- Closes a ball joint of 120 mm on the leg's side and holds the ball in when the leg pulls.
- Datum: ball centre, z along the joint's axis toward the leg.
- Bronze cup: 136.08 diameter up to z = 28, then a nose of 119.96 up to z = 36. It has to be held fast and feels the pull. A grease gallery runs round it at z = 21.
- Spacer ring under it: 175.85 diameter, top at z = 12, sixteen 11 mm holes on a 160 circle. Below these the housing has M10 threads.
- Housing: flat top at z = 5. Its own flange screws limit the diameter to 188.
- The ball must be able to centre the cup before anything is tightened.
- Pull: 78.5 kN at stall, 250 kN once in a runaway.
- Oil mist and dust; greased from outside.
- 240 a year.

Everything that matters here is round and shares one axis, so the ring is turned from 42CrMo4 hollow bar, with pilot and both seats in one chucking. It is nickel-plated against the damp.

The cup is pressed into a 136 mm seat, 0.08 mm tight, up to a lip 8 mm thick. In a runaway the lip shears over π x 136 x 8 = 3,418 mm², which makes 73 MPa.

A skirt with a 176 mm bore reaches over the spacer with 0.15 mm of play. That lets the ball centre the ring while its screws are loose. The skirt ends 0.3 mm above the housing, so the screws clamp the spacer and nothing else.

Sixteen M10 screws at about 37 kN each give some 600 kN, well over the pull. Their heads are sunk 11 mm. An M6 grease hole runs in at z = 21, midway between two screws. The outside is 184 mm, clear of the flange screws.

CAD program (FreeCAD, mm):

```python
"""Retaining ring."""

import math
import FreeCAD as App
import Part
from FreeCAD import Vector

FLANGE_TOP = 5
RING_D, RING_TOP, RING_PCD, RING_SCREWS, RING_MOUTH, RING_GAP = 184, 36, 160, 16, 120, 0.3
CUP_D = 136
CUP_TOP = 28
KEY_RING_D = 176
KEY_RING_H = 24
RETURN_GREASE_Z = 21
Z = Vector(0, 0, 1)


def turned(angle, out, side=0, z=0):
    """A point that lies out along the given direction, and to its left."""
    return App.Rotation(Z, angle).multVec(Vector(out, side, z))


SCREWS = {6: (1, 5, 6.6, 10, 5), 10: (1.5, 8.5, 11, 16, 8)}  # pitch, tap drill, clearance, ISO 4762 head and key


def drilling(at, along, d, depth, wide_d, wide_depth):
    """What the drill and the counterbore or tap take away."""
    start = at - along * 0.5
    bore = Part.makeCylinder(d / 2, depth + 0.5, start, along)
    return bore.fuse(Part.makeCylinder(wide_d / 2, wide_depth + 0.5, start, along))


def tapped(at, along, size, threaded, depth):
    return drilling(at, along, SCREWS[size][1], depth, size, threaded)


def clearance(at, along, size, depth, sunk):
    return drilling(at, along, SCREWS[size][2], depth, SCREWS[size][3] + 2, sunk)


def circle_of(count, pcd, z, start=0.5):
    return [turned(360 * (k + start) / count, pcd / 2, 0, z) for k in range(count)]


def outline(*corners):
    """The corners as points, with a chamfer where a size is given."""
    points = []
    for k, (r, z, *size) in enumerate(corners):
        for other in (corners[k - 1], corners[(k + 1) % len(corners)]) if size else ():
            step = size[0] / math.dist(other[:2], (r, z))
            points.append((r + (other[0] - r) * step, z + (other[1] - z) * step))
        if not size:
            points.append((r, z))
    return points


def half_section(points):
    corners = [Vector(r, 0, z) for r, z in points]
    return Part.Face(Part.makePolygon(corners + corners[:1]))


KEY_RING_TOP = KEY_RING_H / 2


def nipple_hole(angle, d, z):
    return tapped(turned(angle, d / 2, 0, z), turned(angle, -1), 6, 8, (d - CUP_D) / 2 + 1)


RETURN_NIPPLE = nipple_hole(180, RING_D, RETURN_GREASE_Z)
RING_LOW = FLANGE_TOP + RING_GAP
RETAINER = outline((RING_D / 2, RING_LOW, 0.5), (RING_D / 2, RING_TOP, 1.5),
                   (RING_MOUTH / 2, RING_TOP, 0.5), (RING_MOUTH / 2, CUP_TOP, 1), (CUP_D / 2, CUP_TOP),
                   (CUP_D / 2, KEY_RING_TOP, 1), (KEY_RING_D / 2, KEY_RING_TOP), (KEY_RING_D / 2, RING_LOW, 0.5))
RETAINER_HOLES = [clearance(at, -Z, 10, RING_TOP - KEY_RING_TOP + 1, 11) for at in circle_of(RING_SCREWS, RING_PCD, RING_TOP)]

ring = half_section(RETAINER).revolve(Vector(0, 0, 0), Z, 360)
result = ring.cut([*RETAINER_HOLES, RETURN_NIPPLE])
Part.show(result)
```
